The last pinion in a servo drives the output wheel with 146 N at the teeth when the servo stalls. It gets its torque, 0.486 N m, from a wheel fixed on one end, and the two turn together on a fixed, hardened 1.5 mm pin.

Measure along the pin from the end face at the wheel's side:

- A bush faces that end, 0.2 mm away. Only this part may rub on it.
- The wheel is 1.7 mm thick and lies between 0.1 and 1.8 mm. Its hole will be cut to suit this part, up to 8 mm across.
- The output wheel lies between 2.15 and 6.65 mm: 27 teeth, module 0.6, shift −0.15, axis 11.25 mm away. Reduction 2.7:1.
- The far end can rest on another gear at 5.95 mm; a wheel passes under it at 6.3 mm.

Greased, in a sealed case; 100,000 a year.

A reduction of 2.7 from 27 teeth gives ten teeth. So few would be undercut at the root, so the profile is shifted by +0.4, which also suits the 11.25 mm centre distance. The tip diameter is 7.68 mm.

The part is 5.95 mm long, so it reaches the gear it can rest on and stays 0.35 mm clear of the wheel that passes under it. Of the output wheel's face, 3.8 mm is in mesh, and the root stress is about 146 / (3.8 × 0.6 × 0.3) = 213 MPa.

At the wheel's end the blank is turned down to 6.2 mm over 1.8 mm, and the hob then runs right through. The teeth carry on as a stub spline, so the torque passes through teeth and not through friction. The step to full diameter seats the wheel, and the stub's end stands 0.1 mm proud to take the rubbing.

The material is 16MnCr5, case-hardened. These ten teeth meet more often than the output wheel's, and the 1.55 mm bore runs straight on the hard pin.

CAD program (build123d, mm):

```python
"""Pinion 3."""

import math
from typing import NamedTuple
from build123d import *

LEAD_IN = 0.3


class Gear(NamedTuple):
    module: float
    teeth: int
    shift: float
    backlash: float = 0.02
    topped: float = 0.0  # turned off the tip diameter

    @property
    def pitch_d(self):
        return self.module * self.teeth

    @property
    def tip_d(self):
        return self.module * (self.teeth + 2 + 2 * self.shift) - self.topped

    @property
    def root_d(self):
        return self.module * (self.teeth - 2.5 + 2 * self.shift)


PRESSURE_ANGLE = 20
MOTOR_PINION, WHEEL_1 = Gear(0.3, 9, 0.45, 0.01, topped=0.04), Gear(0.3, 51, -0.45, 0.04)
PINION_1, WHEEL_2 = Gear(0.3, 10, 0.4, topped=0.04), Gear(0.3, 50, -0.4)
PINION_2, WHEEL_3 = Gear(0.4, 10, 0.4, topped=0.04), Gear(0.4, 35, -0.4)
PINION_3 = Gear(0.6, 10, 0.4)
CENTRE_PIN_L = 11.8
END_PIN_L = 7.8
GEAR_BORE, PROUD, TOOTH_BREAK = 1.55, 0.1, 0.1
GEAR_FLOAT, PIN_FLOAT, WHEEL_GAP = 0.2, 0.25, 0.35
INSERT_L = 1.5
Z_TOP_INSERT = 36.1
WHEEL_1_T, WHEEL_2_T, WHEEL_3_T = 0.8, 1.3, 1.7
HUB_D = 9.6
Z_HUB_TOP = 33.4
Z_PIN_TOP = Z_TOP_INSERT + INSERT_L - PIN_FLOAT
Z_GEAR_1 = Z_PIN_TOP - CENTRE_PIN_L + INSERT_L
Z_WHEEL_2 = Z_GEAR_1 + PROUD + WHEEL_1_T + WHEEL_GAP
Z_GEAR_2 = Z_PIN_TOP - END_PIN_L + INSERT_L
Z_GEAR_3 = Z_WHEEL_2 + WHEEL_2_T + WHEEL_GAP
Z_GEAR_TOP = Z_TOP_INSERT - GEAR_FLOAT
STUB_1_D = 3.2
STUB_2_D = 4.2
STUB_3_D = 6.2
MOTOR_PINION_L = 1.8


def level(z):
    return Plane.XY.offset(z)


def polar(r, angle):
    return r * math.cos(angle), r * math.sin(angle)


def half_tooth(gear, r):
    """Half the angle that an involute tooth takes at radius r."""
    alpha = math.radians(PRESSURE_ANGLE)
    at_r = math.acos(min(1, gear.pitch_d / 2 * math.cos(alpha) / r))
    thickness = gear.module * (math.pi / 2 + 2 * gear.shift * math.tan(alpha)) - gear.backlash
    return thickness / gear.pitch_d + math.tan(alpha) - alpha - math.tan(at_r) + at_r


def tooth_gaps(gear, z):
    """The gaps between involute teeth, with round roots; one tooth points along +X."""
    tip, root = gear.tip_d / 2 + 0.05 * gear.module, gear.root_d / 2
    foot = root + 0.2 * gear.module
    start = max(foot, gear.pitch_d / 2 * math.cos(math.radians(PRESSURE_ANGLE)))
    radii = [start + (tip - start) * (k / 4) ** 1.5 for k in range(5)]

    def flank(r, side):
        return polar(r, side * (math.pi / gear.teeth - half_tooth(gear, r)))

    with BuildSketch() as gap:
        with BuildLine():
            for side in (-1, 1):
                Spline([flank(r, side) for r in radii])
                if start > foot:
                    Line(flank(foot, side), flank(start, side))
            ThreePointArc(flank(foot, -1), (root, 0), flank(foot, 1))
            ThreePointArc(flank(tip, -1), (tip, 0), flank(tip, 1))
        make_face()
    with BuildSketch(level(z)) as gaps:
        with PolarLocations(0, gear.teeth, start_angle=180 / gear.teeth):
            add(gap.sketch)
    return gaps.sketch


def turned(profile):
    """A half section in the XZ plane, from (diameter, z) corners."""
    with BuildSketch(Plane.XZ) as section:
        Polygon(*[(d / 2, z) for d, z in profile], align=None)
    return section.sketch


def disc_profile(gear, t):
    b, d = TOOTH_BREAK, gear.tip_d
    return [(d - 2 * b, 0), (d, b), (d, t - b), (d - 2 * b, t)]


def pinion_profile(gear, length, stub_d, stub_l):
    """Stub spline at the bottom, full teeth above."""
    b, d = TOOTH_BREAK, gear.tip_d
    return [(stub_d - 4 * b, 0), (stub_d, 2 * b), (stub_d, stub_l), (d, stub_l), (d, length - b), (d - 2 * b, length)]


PROFILES = {
    "Motor pinion": disc_profile(MOTOR_PINION, MOTOR_PINION_L),
    "Pinion 1": pinion_profile(PINION_1, Z_GEAR_3 - Z_GEAR_1, STUB_1_D, PROUD + WHEEL_1_T),
    "Pinion 2": pinion_profile(PINION_2, Z_GEAR_TOP - Z_GEAR_2, STUB_2_D, Z_HUB_TOP - Z_GEAR_2),
    "Pinion 3": pinion_profile(PINION_3, Z_GEAR_TOP - Z_GEAR_3, STUB_3_D, PROUD + WHEEL_3_T),
    "Wheel 1": disc_profile(WHEEL_1, WHEEL_1_T),
    "Wheel 2": [*disc_profile(WHEEL_2, WHEEL_2_T), (HUB_D, WHEEL_2_T), (HUB_D, Z_HUB_TOP - Z_WHEEL_2 - LEAD_IN), (HUB_D - 2 * LEAD_IN, Z_HUB_TOP - Z_WHEEL_2)],
    "Wheel 3": disc_profile(WHEEL_3, WHEEL_3_T),
}
name = "Pinion 3"
gear = PINION_3

profile = PROFILES[name]
length = profile[-1][1]
with BuildPart() as part:
    revolve(turned([(GEAR_BORE, 0), *profile, (GEAR_BORE, length)]), Axis.Z)
    extrude(tooth_gaps(gear, 0), length, mode=Mode.SUBTRACT)

result = part.part
```
